Fuel, oil and coolant each drain through a turned boss in the side of the base. This part carries one boss behind the rail.

Take the boss axis and the rail's outer face as datum. The boss is 24 mm in diameter where it passes through your part. Two M6 × 25 bolts, 33 mm to each side of the axis and level with it, come from outside through the 3 mm rail and 15 mm spacer sleeves, so your part's outer face lies 18 mm in. Once the set is built, no hand reaches behind it.

Whoever changes the oil may put 40 N m on the drain plug, and the boss mustn't turn. Two of the drains sit only 90 mm apart along the rail. There is 35 mm free above the axis and 33 mm below. Expect water, oil and diesel. Quantity: three per set, 1,200 a year.

A flat plate does this job: it holds the boss in the middle and gives the two bolts something to pull on. I cut it by laser from 6 mm S235, which welds readily to a steel boss.

As nobody can hold a nut behind it, the plate itself is tapped M6, right through. The bolts reach 25 − 18 = 7 mm past the sleeves, so they fill all six turns of thread in the 6 mm.

The 40 N m on the plug becomes 40 / 0.066 = 606 N at each bolt, which is modest for an M6.

The plate is 86 × 36 mm with 12 mm corners. That leaves 10 mm beyond each bolt's centre, and 4 mm between neighbouring plates at the 90 mm spacing. The middle hole is 24.2 mm, so the boss slips in with 0.1 mm all round and is then welded. A drilling jig places the threads. Zinc plating follows the welding.

The part in FreeCAD (millimetres):

```python
"""Drain flange."""

import FreeCAD as App
import Part
from FreeCAD import Vector

BASE_T = 3
DRAIN_BOLTS = 66
DRAIN_D = 24
DRAIN_SPACER = 15
DRAIN_FLANGE_T = 6
DRAIN_FLANGE_Z = (-BASE_T - DRAIN_SPACER, -BASE_T - DRAIN_SPACER - DRAIN_FLANGE_T)

size, corner = (DRAIN_BOLTS + 20, 36), 12
low = DRAIN_FLANGE_Z[1]

flange = Part.makeBox(size[0], size[1], DRAIN_FLANGE_T, Vector(-size[0] / 2, -size[1] / 2, low))
upright = [e for e in flange.Edges if e.BoundBox.ZLength > DRAIN_FLANGE_T / 2]
flange = flange.makeFillet(corner, upright)

holes = [Part.makeCylinder(DRAIN_D / 2 + 0.1, DRAIN_FLANGE_T + 2, Vector(0, 0, low - 1))]
for x in (-DRAIN_BOLTS / 2, DRAIN_BOLTS / 2):
    holes.append(Part.makeCylinder(3, DRAIN_FLANGE_T + 2, Vector(x, 0, low - 1)))

result = flange.cut(holes)
Part.show(result)
```
